A robot's bumper hangs on three posts that pass down through openings in its top shell. Under the shell, something on each post has to keep the bumper from lifting off while it slides.
- Post: 4.9 mm across, ending 1.7 mm below the shell's underside, with a 1.7 mm pilot hole for a 2.2 mm screw from below.
- Shell: ABS, flat underneath. With the post at this height, the bumper's rim stands 0.3 mm above the shell's top.
- Openings: 8.1 mm long and up to 8.3 mm wide. The post moves 3 mm along and 1.6 mm to either side.
- The bumper must move freely at a light touch, without grease, and rattle little.
- Someone may lift the robot by its bumper: take 34 N on one post.
- Three per robot, 180,000 a year.

This is a flanged cap that slides under the shell. I mould it in acetal, which slides on ABS without grease.

The flange has to reach past the opening's sides wherever the post stands. With the post at one end, the far edge is 5.55 mm from its centre, and 5.75 mm to the side. The flange's radius is 6.5 mm, so at least 0.75 mm still bears on these sides. Only the farthest corner of a wide opening can stay uncovered.

A socket 5.0 mm across fits over the post's end and centres the cap. The post bottoms in it, so the screw clamps on the post and not on the shell, and 0.2 mm of play always remains below the shell. With the 0.3 mm under its rim, the bumper can move 0.5 mm up and down in all.

The socket's floor is 1.6 mm thick. The screw's 4.2 mm head shears it with 34 N over 21 mm², under 2 MPa. The mould is plain: two halves, parted at the flange.

The model, in build123d:

```python
"""Bumper keeper, flange up as fitted. z = 0 is its lower face, 3.3 mm below the shell's underside; DECK_Z and KEEPER_Z count from the floor."""

import math
from build123d import *

WALL = 2.2
DECK_Z = 77.5  # top of the upper shell under the lid
KEEPER_Z = 72


def outline(corners, inset=0):
    """A polygon of corners (x, y) or (x, y, radius), moved inward by inset."""
    if sum(a[0] * b[1] - a[1] * b[0] for a, b in zip(corners, [*corners[1:], corners[0]])) < 0:
        corners = corners[::-1]
    runs = []
    for k, corner in enumerate(corners):
        before, here, after = (Vector(*corners[(k + i) % len(corners)][:2]) for i in (-1, 0, 1))
        u, v = (here - before).normalized(), (after - here).normalized()
        turn = math.atan2(u.cross(v).Z, u.dot(v))
        inward = Vector(-u.Y - v.Y, u.X + v.X).normalized()
        here += inward * (inset / math.cos(turn / 2))
        r = max(corner[2] - math.copysign(1, turn) * inset, 0) if len(corner) > 2 and corner[2] else 0
        reach = r * abs(math.tan(turn / 2))
        runs.append((here - u * reach, here + inward * math.copysign(r / math.cos(turn / 2) - r, turn), here + v * reach))
    edges = []
    for (a, middle, b), (c, _, _) in zip(runs, [*runs[1:], runs[0]]):
        edges += [Edge.make_three_point_arc(a, middle, b)] if (b - a).length > 1e-6 else []
        edges += [Edge.make_line(b, c)] if (c - b).length > 1e-6 else []
    return Face(Wire(edges))


def lathe(profile, at=(0, 0)):
    """The solid of a profile of (radius, z) about an upright axis."""
    return Solid.revolve(outline(profile).moved(Plane.XZ.location), 360, Axis.Z).moved(Pos(*at) * Rot(0, 0, 53))


def turned(profile, at=(0, 0), mode=Mode.ADD):
    add(lathe(profile, at), mode=mode)


with BuildPart() as part:
    top = DECK_Z - WALL - 0.2 - KEEPER_Z
    turned([(1.2, 0), (3.9, 0), (4, 1.4), (6.4, 1.4), (6.5, top), (2.55, top), (2.5, 1.6), (1.2, 1.6)])

result = part.part
```
